The front bearings of a router spindle sit ahead of its aluminium motor housing. This part carries them. Distances run forward from the housing's front face.

- Housing: 50 mm H6 bore; four M4 threads on a centred rectangle 45 mm wide and 38 mm high. Air outlets start 27 mm to each side and must stay open.
- Bearings: 37 mm outside, clamped as a stack from 5 to 33 mm. Their seat must stay true when 50 K warmer than the room.
- Front cap: 47.2 x 3.8 mm plate, six M2.5 screws on a 42 mm circle. Its 3.2 mm spigot presses on the stack; leave 0.03 mm under the plate.
- Assembly: the part passes over the 26.5 mm rotor.
- Room: winding 6.5 mm behind the face; Z plate 27.5 mm below the axis; spanner from 46 mm.
- Load: 150 N across at 79 mm, 100 N along.
- 3,000 a year.

C45 steel is chosen for the bearing seat. An aluminium nose 50 K warmer would open by 37 x 11e-6 x 50 = 0.02 mm more than the bearings and let them loose. The nose is turned and its bearing bore and shoulder are ground. Its spigot and flange face are then ground true to that bore, so that the bearings line up with the housing.

A 4 mm spigot of 49.99 mm centres it in the housing. The bearings stop against a shoulder at 5 mm, whose 33 mm opening lets the rotor through. The 50 mm barrel leaves 6.5 mm round the bearings for the cap's threads. The cap's recess, 3.83 mm deep, leaves the 0.03 mm gap.

The flange is 54 mm square, so it ends where the air outlets begin. Its corners, rounded to 66 mm diameter, just carry the M4 heads.

Tilted about the flange's edge by the side load, two screws share 150 x 79 / 46 = 260 N.

The model, in CadQuery:

```python
"""Nose."""

from math import cos, radians, sin, tan
import cadquery as cq

CLEAR = {2.5: 2.9, 3: 3.4, 4: 4.5}
PITCH = {2.5: 0.45, 3: 0.5, 4: 0.7, 6: 1}
EDGE = 0.5
SLIP = 0.01
DRILL_ANGLE = 140
LENGTH = 135
STATOR_BORE = 50
RIB_X = 22.5
FRONT_BEARING = (20, 37, 9)
FRONT_Y = 140
OUTER_LAND = 33
NOSE_D, NOSE_L, FLANGE_D, FLANGE_AF, FLANGE_T = 50, 40, 66, 54, 8
NOSE_SPIGOT, NOSE_SCREWS = 4, (2 * RIB_X, 38)
RECESS_D = 47.5
CAP_T = 3.8
CAP_GAP = 0.03
CAP_CIRCLE = 42
CAP_SCREWS = 6
CAP_TAP = 5.2
RECESS_L = CAP_T + CAP_GAP


def slope(angle):
    return tan(radians(angle))


def corners(across, along):
    return [(x * across / 2, y * along / 2) for x, y in ((1, 1), (-1, 1), (-1, -1), (1, -1))]


def circle_points(diameter, count, start=0):
    angles = [radians(start + 360 * k / count) for k in range(count)]
    return [(diameter / 2 * cos(a), diameter / 2 * sin(a)) for a in angles]


def half_section(outline):
    return cq.Workplane("XZ").polyline([(d / 2, z) for d, z in outline]).close()


def drill_point(d):
    return d / 2 / slope(DRILL_ANGLE / 2)


def tap_drill(size, depth):
    """Diameter and full depth of the hole drilled for a blind thread."""
    return size - PITCH[size], depth + 1.6 * PITCH[size]


def blind_hole(d, depth, tapped=False):
    core, floor = tap_drill(d, depth) if tapped else (d, depth)
    drilled = half_section(
        [(0, 0), (0, -floor - drill_point(core)), (core, -floor), (core, 0)]
    ).revolve(360, (0, 0), (0, 1))
    return drilled.union(cq.Workplane("XY").circle(d / 2).extrude(-depth))


CAP_HOLES = circle_points(CAP_CIRCLE, CAP_SCREWS)
NOSE_REGISTER = STATOR_BORE - SLIP
NOSE_BACK = [(NOSE_REGISTER - 2 * EDGE, -NOSE_SPIGOT), (NOSE_REGISTER, EDGE - NOSE_SPIGOT), (NOSE_REGISTER, 0), (FLANGE_D, 0)]
NOSE_FRONT = [(NOSE_D - 0.6, NOSE_L), (NOSE_D, NOSE_L - 0.3), (NOSE_D, FLANGE_T), (FLANGE_D, FLANGE_T)]
NOSE_BORE = [(RECESS_D, NOSE_L), (RECESS_D, NOSE_L - RECESS_L), (FRONT_BEARING[1] + 0.6, NOSE_L - RECESS_L),
             (FRONT_BEARING[1], NOSE_L - RECESS_L - EDGE), (FRONT_BEARING[1], FRONT_Y - LENGTH),
             (OUTER_LAND, FRONT_Y - LENGTH), (OUTER_LAND, -NOSE_SPIGOT)]

screw_holes = (
    cq.Workplane("XY")
    .pushPoints(corners(*NOSE_SCREWS))
    .circle(CLEAR[4] / 2)
    .extrude(NOSE_L, both=True)
)

cap_hole = blind_hole(2.5, CAP_TAP, tapped=True).val()
cap_holes = (
    cq.Workplane("XY", origin=(0, 0, NOSE_L - RECESS_L))
    .pushPoints(CAP_HOLES)
    .eachpoint(lambda loc: cap_hole.moved(loc), True)
)

nose = (
    half_section([*NOSE_BACK, *NOSE_FRONT[::-1], *NOSE_BORE])
    .revolve(360, (0, 0), (0, 1))
    .intersect(cq.Workplane("XY").box(FLANGE_AF, FLANGE_AF, 3 * NOSE_L))
    .cut(screw_holes)
    .cut(cap_holes)
)

result = nose
```
